- Links a truck's folding tiller to the upright spindle it swivels on.
- Datum: spindle axis, x forward, z = 0 on top of the spindle's head.
- Spindle head: 56 in diameter, four M6 threads on 38 (x) by 18 (y), and a 16 bore that cables come up through.
- Two hinge lugs, each 4.8 thick, stand at z = 27 from x = 88 to 150. The hinge's axis is at x = 130, z = 62.
- The tiller's side plates swing outside the lugs, with inner faces 53.9 apart.
- A stop tab, 24 wide, hangs underneath at x = 56. A plate closes the front end.
- Load: 300 N fore and aft at the top of the tiller's head, 565 above the datum, so 170 N m.
- Used indoors; 300 a year.

A flat strip would be simplest, but 53 x 4.76 has a modulus of only 200 mm³ and would see 850 MPa. Turning up both edges into a channel 27 high brings that to about 115 MPa, at the front screw holes, in the same S355 sheet.

The flanges do a second job: their top edges are where the hinge lugs stand, edge to edge in the same thickness. At 53 wide over the outside, the channel passes between the tiller's side plates with almost half a millimetre each side.

It is laser-cut and bent with a 7 mm inside radius. The four 6.6 mm screw holes and the 16 mm cable hole are made after bending, so they sit true to the finished channel. The rear corners of the flanges, which a hand can meet, are rounded to 8 mm.

CAD program (build123d, mm):

```python
"""Tiller foot. Here z is measured from the floor: the top of the spindle's head, z = 0 in the brief, lies at z = 733."""

import math
from build123d import *

T5 = 4.76
CLEAR = {3: 3.4, 4: 4.5, 5: 5.5, 6: 6.6, 8: 9, 10: 11, 12: 13.5}  # clearance holes, ISO 273
BOTH = (-1, 1)
SWIVEL_Z = (672, 721.5)
SPINDLE_HEAD, SPINDLE_BORE, SPINDLE_SCREWS = (56, 10), 16, (38, 18)
SWIVEL_WASHER = (30.5, 46, 1.5)
SPINDLE_SEAT_Z = SWIVEL_Z[1] + SWIVEL_WASHER[2]
TILLER_FOOT_X, TILLER_FOOT_Y, TILLER_FOOT_Z, TILLER_FOOT_TOP, TILLER_FOOT_BEND = (-32, 150), 26.5, SPINDLE_SEAT_Z + SPINDLE_HEAD[1], 760, 7
END = Plane.YZ
UP = (Align.CENTER, Align.CENTER, Align.MIN)


def path(points, closed=False):
    """Edges through corners (u, v) or (u, v, radius)."""
    spots, runs = [Vector(p[0], p[1]) for p in points], []
    for k, spot in enumerate(spots):
        if len(points[k]) < 3 or not points[k][2]:
            runs.append([spot])
            continue
        back, on = (spots[k - 1] - spot).normalized(), (spots[(k + 1) % len(spots)] - spot).normalized()
        half, radius = math.radians(back.get_angle(on)) / 2, points[k][2]
        reach = radius / math.tan(half)
        runs.append([spot + back * reach, spot + (back + on).normalized() * (radius / math.sin(half) - radius), spot + on * reach])
    pairs = zip(runs, runs[1:] + runs[:1] * closed)
    return [Edge.make_three_point_arc(*run) for run in runs if len(run) == 3] + [Edge.make_line(a[-1], b[0]) for a, b in pairs if (a[-1] - b[0]).length > 1e-6]


def filled(edges):
    face = Face(Wire(edges))
    return face if face.normal_at().Z > 0 else -face


def outline(points):
    return filled(path(points, closed=True))


def beside(points, left):
    """The corners of a path that runs that far to the left of another."""
    spots = [Vector(p[0], p[1]) for p in points]
    ways = [(b - a).normalized() for a, b in zip(spots, spots[1:])]
    out = []
    for p, spot, a, b in zip(points, spots, ways[:1] + ways, ways + ways[-1:]):
        moved = spot + Vector(-a.Y - b.Y, a.X + b.X) * (left / (1 + a.dot(b)))
        out.append((moved.X, moved.Y, p[2] - math.copysign(1, a.cross(b).Z) * left) if len(p) > 2 else (moved.X, moved.Y))
    return out


def strip(points, thickness):
    """Section of a bent sheet. The points are the corners of one face, with that face's radii; the metal lies to their left."""
    return outline(points + beside(points, thickness)[::-1])


def grid(du, dv, centre=(0, 0)):
    return [(centre[0] + a * du / 2, centre[1] + b * dv / 2) for a in BOTH for b in BOTH]


def facing(point, way, x_dir=None):
    """The place whose z axis points that way."""
    return Plane(origin=point, x_dir=x_dir, z_dir=way).location


def drill(points, way, diameter, depth, cone=False):
    """Holes in the open part, from the points along a way; a blind one ends in the drill's cone."""
    with Locations(*(facing(p, way) for p in points)):
        Cylinder(diameter / 2, depth, align=UP, mode=Mode.SUBTRACT)
        if cone:
            with Locations((0, 0, depth)):
                Cone(diameter / 2, 0, 0.3 * diameter, align=UP, mode=Mode.SUBTRACT)


(rear, front), y, low = TILLER_FOOT_X, TILLER_FOOT_Y, TILLER_FOOT_Z
with BuildPart() as foot:
    with BuildSketch(END.offset(rear)):
        add(strip([(-y, TILLER_FOOT_TOP), (-y, low, TILLER_FOOT_BEND + T5), (y, low, TILLER_FOOT_BEND + T5), (y, TILLER_FOOT_TOP)], T5))
    extrude(amount=front - rear)
    fillet(foot.edges().filter_by(Axis.Y).group_by(Axis.Z)[-1].group_by(Axis.X)[0], 8)
    drill([(*p, low) for p in grid(*SPINDLE_SCREWS)], (0, 0, 1), CLEAR[6], T5)
    drill([(0, 0, low)], (0, 0, 1), SPINDLE_BORE, T5)

result = foot.part
```
